Two A-shaped frames hold a treatment head over a patient's neck. This is one leg of such a frame. Distances run up the leg's axis from its lower fixing screw.

- Foot: an upright steel plate with M5 threads at 0 and 19 mm. Its face lies 1.5 mm to one side of the leg's axis, and its upper edge crosses the axis at 38 mm.
- Top: a hub with a round socket of 19.1 mm bore, about 25 mm deep, its end at 619 mm. A set screw with a 4 mm point enters it at 605 mm, square to the plate.
- In the frame's plane the hub puts up to 35 N m into the leg. Across that plane comes 25 N at the hub, which holds the leg's end stiffly.
- Along the leg: 300 N.
- In view, and wiped with disinfectant.
- 600 a year.

Disinfectant and a bare, visible surface point to stainless 304 tube; the socket sets its 19 mm diameter. With a 1.5 mm wall the section modulus is 335 mm3, so 35 N m gives 104 MPa.

A welded foot bracket would add a piece and a weld to polish. Instead the tube's own end is pressed flat for 58 mm, which makes a tongue 29 mm wide and 3 mm thick that lies against the plate. Two 5.5 mm holes take the screws, 13 and 32 mm from the end. Above the tongue the tube flares back to round over 23 mm.

The tongue is the weak section sideways. With both ends held, 25 N over the free 556 mm gives about 7 N m, or 160 MPa on 29 x 3 mm. That is under the yield of about 205 MPa, but it deserves a load test. A 4.3 mm cross hole, 14 mm from the top, takes the hub's screw so that the leg can neither turn nor pull out.

The model, in CadQuery:

```python
"""Leg; z runs up its axis from the lower end, 13 mm below the lower fixing screw."""

from math import pi
import cadquery as cq

CLEAR = {3: 3.4, 4: 4.5, 5: 5.5, 6: 6.6, 8: 9.0}
LEG_D = 19
LEG_WALL = 1.5
LEG_L = 632
LEG_FLAT = 58
LEG_HOLES = (13, 32)
LEG_DOG = 4
HUB_SET_AT = 14


def leg():
    """A tube up z whose foot is pressed flat across y."""
    flat_w, round_z = pi * (LEG_D - LEG_WALL) / 2 + LEG_WALL, LEG_FLAT + 1.2 * LEG_D

    def tube(z, width, thickness, d):
        """A solid that goes from a flat slot at z to round at round_z, then on to the top."""
        taper = (
            cq.Workplane("XY", origin=(0, 0, z))
            .slot2D(width, thickness)
            .workplane(offset=round_z - z)
            .slot2D(d + 0.02, d)
            .loft()
        )
        upper = (
            cq.Workplane("XY", origin=(0, 0, round_z))
            .slot2D(d + 0.02, d)
            .extrude(LEG_L - round_z)
        )
        return taper, upper

    body = cq.Workplane("XY").slot2D(flat_w, 2 * LEG_WALL).extrude(LEG_FLAT)
    for part in tube(LEG_FLAT, flat_w, 2 * LEG_WALL, LEG_D):
        body = body.union(part)
    inside = LEG_D - 2 * LEG_WALL
    for part in tube(LEG_FLAT + 0.3, flat_w - 2 * LEG_WALL, 0.2, inside):
        body = body.cut(part)

    screws = (
        cq.Workplane("XZ")
        .pushPoints([(0, z) for z in LEG_HOLES])
        .circle(CLEAR[5] / 2)
        .extrude(LEG_D, both=True)
    )
    dog = (
        cq.Workplane("XZ")
        .center(0, LEG_L - HUB_SET_AT)
        .circle((LEG_DOG + 0.3) / 2)
        .extrude(LEG_D, both=True)
    )  # takes the hub's dog screw
    return body.cut(screws).cut(dog)


result = leg()
```
